We need a tyre, 200 mm in diameter and 90 wide, that cannot go flat, for gravel and grass at 18 km/h. It carries 1,000 N, three times that in knocks, and 15 N m. Keep it under 1.6 kg. Volume is 50,000 a year, and our presses open in four segments.

It sits on an aluminium drum. With z = 0 at the tyre's middle, the drum's radius is 60.4 at z = -40, 61.2 at 22, 64.3 at 34 and 65 at 40.5. A lip of radius 68.2 stands from z = 40.5 to 44. A cover of the same radius is screwed on afterwards, from z = -40 to -44.

Eighteen round ribs run along the drum, 20° apart. Every third has radius 4, centred at radius 61.5. The others have radius 2.6, centred at 60. All grow by 1 mm in radius toward the lip. The tyre goes on from the cover's side.

Natural rubber is tough and springy. A solid ring of it would be hard and about 0.4 kg heavier, so three ring chambers, 13 wide, reach up to radius 83. They leave 12.5 to 15 mm of rubber under the tread's grooves. They open toward the drum, so a collapsing core can come out.

No glue holds the tyre. Its seat is 2.5 mm smaller than the drum in radius, a stretch of about 4%, and 1.5 mm a side too wide for the room between lip and cover. Grooves for the ribs are 0.3 a side tight and take the torque. A lead-in at the lip's end helps it onto the drum.

Four segments pull up to 45° aslant. Tread grooves are therefore only 2.2 deep, with 15° on the walls across the tread. That still leaves about 1.6 mm of undercut, which the warm rubber must flex past; the first mould will show it. The tread has 16 pitches, and its halves are mirrored and shifted by half a pitch.

The model, in CadQuery:

```python
"""Tyre."""

import math
import cadquery as cq

TYRE_R = 100
TYRE_HALF = 45
CROWN_R = 135
SHOULDER_R = 16
CROWN_ARC = math.asin((TYRE_HALF - SHOULDER_R) / (CROWN_R - SHOULDER_R))
TREAD_DEPTH = 2.2
SIDEWALL_Z = 43.6
SIDEWALL_RIBS = (77.6, 79.8)  # radii of the two fine ribs
SIDE_SEAM_R = 85.5  # the mould's seams: on the sidewall, and across the shoulder blocks
SHOULDER_SEAM_R = 94.5
SEAM_H = 0.2
RECESS_GAP = 0.7  # between the unstretched tyre and the rim of lip or cover
TYRE_STRETCH = 2.5  # on the drum's radius: 0.9 of it is left when the tyre is aged, 30 K warm and at top speed
TYRE_SQUEEZE = 1.5  # by the lip, and as much by the cover
TYRE_LEAD_IN = (1.5, 2.5)  # across and along, on the side that goes on first
RIB_GRIP = 0.3  # a side: the grooves for the drum's ribs stay tight when the tyre is stretched
CHAMBERS, CHAMBER_PITCH = 3, 22.5  # they run round the tyre and open onto the drum
CHAMBER_W, CHAMBER_R, CHAMBER_DRAFT = 13, 83, 1.5
PITCHES = 16
TREAD_ANGLE = 55  # of the first shoulder block's point
BLOCK_DRAFT = 15  # of the walls across the tread, which leave a mould of four segments aslant
RING_DRAFT = (3, 11)  # of the walls that run round the tyre: a block's inner one, and its outer one
SIPE_W, SIPE_DEPTH, SIPE_DRAFT = 1.2, 1.2, 15  # shallow for the same mould
TIE_BAR_W, TIE_BAR_H = 7, 1  # in the grooves between the wedges
TREAD_WEDGE = [(2.3, -8.5), (7, -8.5), (12.8, 11.7), (11.7, 16.8), (-2.4, 16.8), (-3.5, 11.7)]  # across the middle
TREAD_BLOCKS = [
    [(14.4, 10.8), (17.4, 10.8), (20.2, 21.3), (18.5, 30.5), (9.2, 30.5)],  # long inner block
    [(0.8, 19.6), (6.5, 19.6), (8.3, 26.5), (7.1, 30.5), (-1.8, 30.5)],  # short inner block
    [(8.3, 33.8), (17.5, 33.8), (16, 38.5), (13, 44.8), (5.5, 43.3), (7.3, 38.5)],  # plain shoulder block
    [(-2.5, 33.8), (6.2, 33.8), (4.9, 38.5), (2.7, 43.2), (-0.5, 40.5), (-4.5, 39.8)],  # pointed shoulder block
]
TREAD_POINT = [(-4.9, 41), (-0.8, 41.7), (2.1, 44.3), (0.3, 53), (-0.3, 53), (-3.5, 49), (-7.4, 46)]  # on the sidewall
TREAD_NOTCH = [(3.8, 8), (5.3, 8), (8.2, 20), (2.5, 20)]  # in the wedge's wide end
TREAD_DIMPLES = [
    [(-2.9, 43.4), (-0.6, 44), (-1.6, 47.2), (-3.9, 46.4)],
    [(0.2, 36.2), (1.6, 36.2), (1.1, 38.4), (-0.3, 38.4)],
    [(11, 36.2), (12.6, 36.2), (11.2, 41), (9.6, 41)],
]
TREAD_SIPES = [((3, 1.4), (1.1, 8.6)), ((6.7, 1.4), (9.7, 10.7)), ((-0.9, 13.4), (1.3, 13.4)), ((16.5, 17.5), (14.4, 27.5)), ((4.3, 23), (3.4, 27.5))]
RIM_R = 68.2
LIP_Z = 40.5  # back of the lip
SPOKE_ANGLE = 60
DRUM_END_Z = -40
DRUM_SIDE = [(60.4, DRUM_END_Z), (61.2, 22), (64.3, 34), (65, LIP_Z)]
DRUM_RIBS = 18  # they key the tyre; every third is a screw boss
DRUM_RIB_R = 2.6
DRUM_BOSS_R = 4
RIB_DRAFT = 0.7
RING_STOP_R = 55.7
SCREWS = 6
SCREW_CIRCLE_R = 61.5
SCREW_ANGLE = SPOKE_ANGLE - 30  # of the first screw boss


def tan(degrees):
    return math.tan(math.radians(degrees))


def polar(radius, degrees, z=0):
    angle = math.radians(degrees)
    return cq.Vector(radius * math.cos(angle), radius * math.sin(angle), z)


def section(points):
    """A half section through (radius, z) points, to revolve about Z."""
    return cq.Workplane("XZ").polyline(points).close()


def on_tread(degrees, run):
    """The point and the outward direction on the tread, run mm along the section from its middle."""
    on_crown = min(run / CROWN_R, CROWN_ARC)
    lean = on_crown + max(run - CROWN_ARC * CROWN_R, 0) / SHOULDER_R
    radius = TYRE_R - CROWN_R + math.cos(on_crown) * (CROWN_R - SHOULDER_R) + math.cos(lean) * SHOULDER_R
    z = math.sin(on_crown) * (CROWN_R - SHOULDER_R) + math.sin(lean) * SHOULDER_R
    return polar(radius, degrees, z), polar(math.cos(lean), degrees, math.sin(lean))


def tread_prism(outline, depth, draft):
    """A drafted prism on an outline in the tread, from depth below it to clear above; it widens downward if draft is positive."""
    points, normals = zip(*(on_tread(*corner) for corner in outline))
    plane = cq.Plane(sum(points, cq.Vector()) * (1 / len(points)), normal=sum(normals, cq.Vector()))
    flat = [cq.Vector(p.x, p.y, 0) for p in map(plane.toLocalCoords, points)]
    sides = [(b - a).normalized().cross(cq.Vector(0, 0, 1)) for a, b in zip(flat, flat[1:] + flat[:1])]
    leans = [tan(RING_DRAFT[b[0] < a[0]] if a[1] == b[1] and draft > 0 else draft) for a, b in zip(outline, outline[1:] + outline[:1])]
    mitres = [
        (a * (s - t * a.dot(b)) + b * (t - s * a.dot(b))) * (1 / (1 - a.dot(b) ** 2))
        for a, b, s, t in zip(sides[-1:] + sides, sides, leans[-1:] + leans, leans)
    ]
    low, high = ([plane.toWorldCoords(p - m * h + cq.Vector(0, 0, h)) for p, m in zip(flat, mitres)] for h in (-depth, 1.8))
    walls = [(low[k - 1], low[k], high[k], high[k - 1]) for k in range(len(flat))]
    faces = [cq.Face.makeFromWires(cq.Wire.makePolygon(corners, close=True)) for corners in (low[::-1], *walls, high)]
    return cq.Solid.makeSolid(cq.Shell.makeShell(faces))


def tread_prisms(outlines, depth, draft):
    return cq.Workplane().newObject([tread_prism(outline, depth, draft) for outline in outlines])


def sipe_outline(start, end):
    per_degree = math.radians(TYRE_R)
    a, b = (cq.Vector(degrees * per_degree, run, 0) for degrees, run in (start, end))
    side = (b - a).normalized().cross(cq.Vector(0, 0, SIPE_W / 2))
    return [(p.x / per_degree, p.y) for p in (a + side, b + side, b - side, a - side)]


def shoulder_arc(sunk, half):
    """The radius and the (radius, z) centre of the shoulder of a tyre_section."""
    shoulder = SHOULDER_R - (TYRE_HALF - half)
    centre_z = half - shoulder
    return shoulder, cq.Vector(TYRE_R - CROWN_R + math.sqrt((CROWN_R - sunk - shoulder) ** 2 - centre_z**2), centre_z, 0)


def tyre_section(sunk, half):
    """The tyre's section from the rim outward, its crown sunk below the tread and its sides at +- half."""
    shoulder, centre = shoulder_arc(sunk, half)
    lean = math.degrees(math.atan2(centre.y, centre.x - (TYRE_R - CROWN_R)))
    edge = centre + polar(shoulder, lean)  # where the crown meets the shoulder
    middle = centre + polar(shoulder, (lean + 90) / 2)
    return (
        cq.Workplane("XZ")
        .moveTo(RING_STOP_R, half)
        .lineTo(RING_STOP_R, -half)
        .lineTo(centre.x, -half)
        .threePointArc((middle.x, -middle.y), (edge.x, -edge.y))
        .threePointArc((TYRE_R - sunk, 0), (edge.x, edge.y))
        .threePointArc((middle.x, middle.y), (centre.x, half))
        .close()
    )


def drum_ribs(inward=0, thinner=0, past=0):
    """The round ribs and screw bosses along the drum, thickening toward the lip; further in, thinner and longer, the tyre's grooves for them."""
    length = LIP_Z - DRUM_END_Z + 2 * past
    ribs = []
    for k in range(DRUM_RIBS):
        boss = k % (DRUM_RIBS // SCREWS) == 0
        radius, circle = (DRUM_BOSS_R, SCREW_CIRCLE_R) if boss else (DRUM_RIB_R, DRUM_SIDE[0][0] - 0.4)
        angle = SCREW_ANGLE + 360 * k / DRUM_RIBS
        foot = cq.Plane(polar(circle - inward, angle, DRUM_END_Z - past), polar(-1, angle), (0, 0, 1))
        rib = cq.Solid.makeCone(radius - thinner, radius - thinner + length * tan(RIB_DRAFT), length)
        ribs.append(rib.moved(cq.Location(foot)))
    return cq.Workplane().newObject(ribs)


def seam(radius, sunk, half):
    """The section of a mould seam at that radius, on the shoulder of a tyre_section."""
    shoulder, centre = shoulder_arc(sunk, half)
    lean = math.degrees(math.acos((radius - centre.x) / shoulder))
    outward, along = polar(1, lean), polar(1, lean + 90)
    corners = [centre + outward * (shoulder + up * SEAM_H) + along * (side * SEAM_H) for side, up in ((-2, -1), (-0.7, 1), (0.7, 1), (2, -1))]
    return section([(p.x, p.y) for p in corners])


def half_pitch():
    """The six blocks of half a tread pitch."""
    skin = (
        tyre_section(0, TYRE_HALF)
        .revolve(90)
        .union(seam(SHOULDER_SEAM_R, 0, TYRE_HALF).revolve(90))
        .union(seam(SIDE_SEAM_R, 0, TYRE_HALF).revolve(90))
        .rotate((0, 0, 0), (0, 0, 1), -45)
    )
    return (
        tread_prisms([TREAD_WEDGE], TREAD_DEPTH + 1.5, BLOCK_DRAFT)
        .cut(tread_prisms([TREAD_NOTCH], TREAD_DEPTH + 0.6, -BLOCK_DRAFT))
        .union(tread_prisms([*TREAD_BLOCKS, TREAD_POINT], TREAD_DEPTH + 1.5, BLOCK_DRAFT))
        .intersect(skin)
        .cut(tread_prisms(TREAD_DIMPLES + [sipe_outline(*s) for s in TREAD_SIPES], SIPE_DEPTH, -SIPE_DRAFT))
    )


def chamber_section(z):
    """One round-topped chamber, which widens toward the drum."""
    half, top = CHAMBER_W / 2, CHAMBER_R - CHAMBER_W / 2
    foot = RING_STOP_R - TYRE_STRETCH
    mouth = half + (top - foot) * tan(CHAMBER_DRAFT)
    return (
        cq.Workplane("XZ")
        .moveTo(foot, z + mouth)
        .lineTo(foot, z - mouth)
        .lineTo(top, z - half)
        .threePointArc((CHAMBER_R, z), (top, z + half))
        .close()
    )


def tyre_seat():
    """The section of the room inside the free tyre: the drum less the stretch, and the recesses for lip and cover less the squeeze."""
    recess, back, front = RIM_R + RECESS_GAP, DRUM_END_Z - TYRE_SQUEEZE, LIP_Z + TYRE_SQUEEZE
    drum = [(r - TYRE_STRETCH, z) for (r, _), z in zip(DRUM_SIDE, (back, DRUM_SIDE[1][1], DRUM_SIDE[2][1], front - TYRE_LEAD_IN[1]))]
    drum.append((drum[-1][0] + TYRE_LEAD_IN[0], front))
    return section([(0, -TYRE_HALF), (recess + 0.2, -TYRE_HALF), (recess, back), *drum, (recess, front), (recess + 0.2, TYRE_HALF), (0, TYRE_HALF)])


front = half_pitch()
back = front.mirror("XY").rotate((0, 0, 0), (0, 0, 1), 180 / PITCHES)
side_seam, bar_r = seam(SIDE_SEAM_R, TREAD_DEPTH, SIDEWALL_Z).revolve(), TYRE_R - TREAD_DEPTH + TIE_BAR_H

tyre = tyre_section(TREAD_DEPTH, SIDEWALL_Z).revolve()
for radius in SIDEWALL_RIBS:
    for side in (1, -1):
        rib = section([(radius + dr, side * (SIDEWALL_Z + dz)) for dr, dz in ((-0.6, -0.2), (0.6, -0.2), (0.2, 0.35), (-0.2, 0.35))])
        tyre = tyre.union(rib.revolve())
tyre = tyre.union(side_seam).union(side_seam.mirror("XY"))
tie_bar = section([(bar_r - down, side * (TIE_BAR_W / 2 + down * tan(BLOCK_DRAFT))) for down, side in ((2, -1), (0, -1), (0, 1), (2, 1))])
tyre = tyre.union(tie_bar.revolve()).cut(tyre_seat().revolve())
for k in range(CHAMBERS):
    tyre = tyre.cut(chamber_section((k - (CHAMBERS - 1) / 2) * CHAMBER_PITCH).revolve())
tyre = tyre.cut(drum_ribs(TYRE_STRETCH, RIB_GRIP, TYRE_SQUEEZE))
tread = [half.rotate((0, 0, 0), (0, 0, 1), TREAD_ANGLE + 360 * k / PITCHES).val() for k in range(PITCHES) for half in (front, back)]
tyre = tyre.union(cq.Workplane().newObject(tread))

result = tyre
```
